This round lid closes the top of a floor-cleaning robot. Sizes are in mm: heights from the floor, x forward and y sideways from the body's centre.

- Top face at 78.5. In front, the bumper's edge at radius 159 moves in by 4.
- Deck below at 74; at 75 within radius 137 and behind x 104, except where x exceeds 70.5 and y is within ±30.
- Turret, 76.4 across, at x 28.
- Keys: the front part of a ring, radii 26 to 37.5 about x 70.5, 37 wide.
- Six catches, undersides at 68.5, in slots 8.6 wide and 2.8 deep: x 141, y ±30, facing forward; x 100, y ±104 and x −55, y ±134, facing sideways, outward.
- Two springs, 5 across, lie in open troughs at y ±61, x 109 to 129, axes at 71. Keep them in.
- Four tabs of the bumper, 13 wide, tops at 76.1, reach in under the cover and move with the bumper; their round ends are centred on x 133, y ±61 and x 10, y ±149.
- It must bear a leaning hand, and set off the area round turret and keys.
- 60,000 a year.

The cover has to look clean, clip on and pass a hand's weight to the deck. ABS, injection moulded, suits the snaps and the visible face.

The disc has a radius of 154, which leaves about 1 mm to the bumper at full stroke. It is 2 mm thick, and 3 mm over the raised part of the deck. Ribs 1.2 mm wide, one full ring and an arc of 120 degrees at the rear, reach down to the deck, so a leaning hand is carried there.

Six hooks, 8 mm wide and about 1.35 mm thick, catch with 0.7 mm barbs. Over 8 mm of free length the strain is 1.5 × 1.35 × 0.7 / 8² = 2.2%, acceptable for a cover that is seldom removed, but only with rounded roots: at sharp corners the strain would be much higher, so the roots have a radius of 0.6 mm. The barbs' catch faces lie out of reach under the deck, and if they were square, the cover would not come off again without breaking hooks; they slope at 45 degrees, so that a firm pull at the cover's edge frees them. A short slide in the mould forms each barb.

Two small ribs end 0.3 mm above the springs. They dip 0.2 mm into the troughs, whose rear ends are at x 109, and the hooks' slots let the cover shift back by 0.3 mm; a rib that started flush with its trough could then land on the deck and hold the cover up. Both start at x 110, which leaves 0.7 mm after that shift. Turret and keys have 0.3 mm of play all round. The area round them is an oval sunk by 0.3 mm, with fine reeding.

CAD program (CadQuery, mm):

```python
"""Top cover."""

import math
import cadquery as cq

WALL = 2
DRAFT = 0.6  # degrees
PLAY = 0.3
TOP = 78.5  # cover and rim
DECK_Z = 72  # underside of the upper shell's deck
DECK_TOP = DECK_Z + WALL
COVER_R = 154
COVER_Z = TOP - WALL
HOOKS = [((141, 30), 0), ((100, 104), 90), ((-55, 134), 90)]  # cover snaps, each side, and the way they face
HOOK_W, HOOK_T, HOOK_Z, BARB = 8, 1.3, 68.5, 0.7
HOOK_ROOT = 0.6  # radius at the hooks' roots, which bend most
COVER_RIB_DS = (236, 280)
STOUT_D, STOUT_X, STOUT = 274, 104, 1  # deck and cover are thicker over their middle
SPRING_POST = (133, 61)
BUMPER_SPRING_Z = 71
LIDAR_AT = (28, 0)
TURRET_RING_D = 76.4
TRIM_FRONT, TRIM_D, TRIM_DEPTH = (70.5, 0), 99, 0.3
REED_FRONT, REED_D, REED_PITCH = (46, 0), 88, 2.4
KEY_R = (26, 37.5)
KEY_W = 37
KEY_SCREW_Y = 25


def level(z):
    return cq.Workplane("XY", origin=(0, 0, z))


def turned(profile):
    """A profile of (radius, z) revolved about the upright axis."""
    return cq.Workplane("XZ").polyline(profile).close().revolve(360, (0, 0, 0), (0, 1, 0))


def slot(a, b, width, z, height):
    """A slot along x, round the centres a and b."""
    return level(z).center((a[0] + b[0]) / 2, a[1]).slot2D(b[0] - a[0] + width, width).extrude(height)


def stout(z, height, grow=0):
    r, x = STOUT_D / 2 + grow, STOUT_X + grow
    y = math.sqrt(r**2 - x**2)
    notch_x, notch_y = TRIM_FRONT[0] + grow, KEY_SCREW_Y + 5 - grow
    return (
        level(z)
        .moveTo(x, y)
        .threePointArc((-r, 0), (x, -y))
        .lineTo(x, -notch_y)
        .lineTo(notch_x, -notch_y)
        .lineTo(notch_x, notch_y)
        .lineTo(x, notch_y)
        .close()
        .extrude(height)
    )


RIB_SLOPE = (COVER_Z - DECK_TOP) * math.tan(math.radians(DRAFT))


def round_rib(d):
    r0, r1 = d / 2, d / 2 + 1.2
    return turned([(r0, COVER_Z), (r1, COVER_Z), (r1 - RIB_SLOPE, DECK_TOP), (r0 + RIB_SLOPE, DECK_TOP)])


def hook():
    """A snap hook of the cover, with its barb toward +x, which slopes at 45 degrees so that a pull frees it; its foot sinks into the cover."""
    tip, catch, sunk = HOOK_Z - 2.3, HOOK_Z - 0.05, COVER_Z + 1
    back, front = -HOOK_T - 0.1, -0.05
    foot = [(front, COVER_Z), (front + 1, COVER_Z), (front + 1, sunk), (back - 1, sunk), (back - 1, COVER_Z), (back, COVER_Z)]
    roots = cq.selectors.BoxSelector((back - 0.1, -1, COVER_Z - 0.1), (front + 0.1, 1, COVER_Z + 0.1))
    return (
        cq.Workplane("XZ")
        .polyline([*foot, (0.1 - HOOK_T, tip), (-0.2, tip), (BARB, catch - BARB), (front, catch - front)])
        .close()
        .extrude(HOOK_W, both=True)
        .edges(roots)
        .fillet(HOOK_ROOT)
        .intersect(level(sunk).rect(10, HOOK_W).extrude(tip - sunk, taper=DRAFT))
    )


cover = turned([(0, COVER_Z), (COVER_R, COVER_Z), (COVER_R, TOP - 0.7), (COVER_R - 0.7, TOP), (0, TOP)])
rear = (
    cq.Workplane("XZ")
    .polyline([(-150, COVER_Z), (-70, COVER_Z), (-70 - RIB_SLOPE, DECK_TOP), (-150, DECK_TOP)])
    .close()
    .extrude(150, both=True)
)
cover = cover.union(round_rib(COVER_RIB_DS[0])).union(round_rib(COVER_RIB_DS[1]).intersect(rear))
cover = cover.union(stout(COVER_Z, -STOUT)).cut(stout(DECK_TOP, STOUT, PLAY))

# Ribs over the bumper's springs; they start 1 mm ahead of the troughs' rear ends, as the cover can shift back a little.
cover = cover.union(
    level(COVER_Z)
    .pushPoints([(SPRING_POST[0] - 17.5, side * SPRING_POST[1]) for side in (1, -1)])
    .rect(11, 1.2)
    .extrude(BUMPER_SPRING_Z + 2.8 - COVER_Z, taper=DRAFT)
)

snap = hook()
for (x, y), way in HOOKS:
    for s in (1, -1):
        cover = cover.union(snap.rotate((0, 0, 0), (0, 0, 1), s * way).translate((x, s * y, 0)))

# The sunk oval round turret and keys, with its fine reeding.
cover = cover.cut(slot(LIDAR_AT, TRIM_FRONT, TRIM_D, TOP, -TRIM_DEPTH))
count = int(REED_D / REED_PITCH / 2)
reeds = (
    level(TOP - TRIM_DEPTH)
    .center(*LIDAR_AT)
    .rarray(1, REED_PITCH, 1, 2 * count)
    .rect(200, REED_PITCH / 2)
    .extrude(TRIM_DEPTH)
    .intersect(slot(LIDAR_AT, REED_FRONT, REED_D, TOP - TRIM_DEPTH, TRIM_DEPTH))
)
cover = cover.union(reeds)
cover = cover.cut(level(DECK_TOP).center(*LIDAR_AT).circle(TURRET_RING_D / 2 + PLAY).extrude(TOP - DECK_TOP))

keys = (
    level(COVER_Z)
    .center(*TRIM_FRONT)
    .circle(KEY_R[1] + PLAY)
    .circle(KEY_R[0] - PLAY)
    .extrude(WALL)
    .intersect(
        level(COVER_Z).center(*TRIM_FRONT).box(80, KEY_W + 2 * PLAY, WALL, centered=(False, True, False))
    )
)
cover = cover.cut(keys)

result = cover
```
